Each of the three steel legs of an oil filter wrench needs a soft end that presses on the can without cutting it.

- Fit the leg's end, a strip 4.76 mm thick and 13 mm wide, of which the last 11.4 mm is free for the cap. The corners at its tip have a 2 mm radius.
- Two diagonally opposite long edges of the strip are rounded to 4 mm, over 2.5 mm of its width. One of them does the gripping.
- A barb 0.4 mm high stands on one narrow edge, 7.4 mm from the tip. The cap must stay on by this and its own grip.
- Go on either way round.
- Press on painted cans of 60 to 95 mm with up to 1.3 kN, and drag them round with up to 444 N, mostly near one corner.
- Withstand engine oil.
- 150,000 a year, in a colour that is easy to spot.

A closed sleeve of red TPU, injection moulded, stretches over the barb and grips the leg. Its pocket is 0.4 mm smaller than the strip both ways at the mouth, narrows with half a degree of draft, and is 11.4 mm deep under a 1.6 mm end.

Outside it measures 15.5 by 7.4 mm, which leaves walls of about 1.5 mm. The load falls near one corner, so the pocket follows the leg's 4 mm rounding there. That gives about 2.4 mm of plastic at the corner, where a square pocket would leave 1.7 mm over a sharp edge. The pocket is the same after half a turn, so the cap cannot be fitted wrongly.

The mould parts at the mouth, where the gate also sits, out of the way of the can. The sides swell slightly at mid-length, and the soft plastic strips out of the cavity past that. The cap remains a wearing part.

The model, in CadQuery:

```python
"""Jaw cap."""

import math

import cadquery as cq

ARM_T = 4.76  # 3/16 in
TIP_W = 13
CROWN_R = 4  # rounds the edge that presses the cap on the can
CROWN_W = 2.5
CAP_L = 13
CAP_W = 15.5
CAP_T = 7.4
CAP_BULGE = 0.2
CAP_END = 1.6
CAP_CORNER = 1
CAP_EDGE = 0.7
CAP_STRETCH = 0.4  # the pocket's mouth is so much smaller than the leg
CAP_DRAFT = 0.5  # in the pocket
POCKET_L = CAP_L - CAP_END


def tip_profile(thickness, width):
    """The leg's section, with the crown on its gripping corner, and on the opposite one, so that a cap fits either way round."""
    x, y = thickness / 2, width / 2
    cx, cy = CROWN_R - x, y - CROWN_W  # the crown's centre
    angle = math.asin(CROWN_W / CROWN_R)
    top_x = cx - CROWN_R * math.cos(angle)
    mid_x = cx - CROWN_R * math.cos(angle / 2)
    mid_y = cy + CROWN_R * math.sin(angle / 2)
    return (
        cq.Workplane("XY")
        .moveTo(x, y)
        .lineTo(top_x, y)
        .threePointArc((mid_x, mid_y), (-x, cy))
        .lineTo(-x, -y)
        .lineTo(-top_x, -y)
        .threePointArc((-mid_x, -mid_y), (x, -cy))
        .close()
    )


def cap_pocket():
    thickness, width = ARM_T - CAP_STRETCH, TIP_W - CAP_STRETCH
    return tip_profile(thickness, width).extrude(POCKET_L, taper=CAP_DRAFT)


def cap_section(z, bulge):
    return (
        cq.Sketch()
        .rect(CAP_T + bulge, CAP_W + 2 * bulge)
        .vertices()
        .fillet(CAP_CORNER)
        .moved(cq.Location(cq.Vector(0, 0, z)))
    )


cap = (
    cq.Workplane("XY")
    .placeSketch(
        cap_section(0, 0),
        cap_section(CAP_L / 2, CAP_BULGE),
        cap_section(CAP_L, 0),
    )
    .loft()
    .faces(">Z")
    .edges()
    .fillet(CAP_EDGE)
    .cut(cap_pocket())
)

result = cap
```
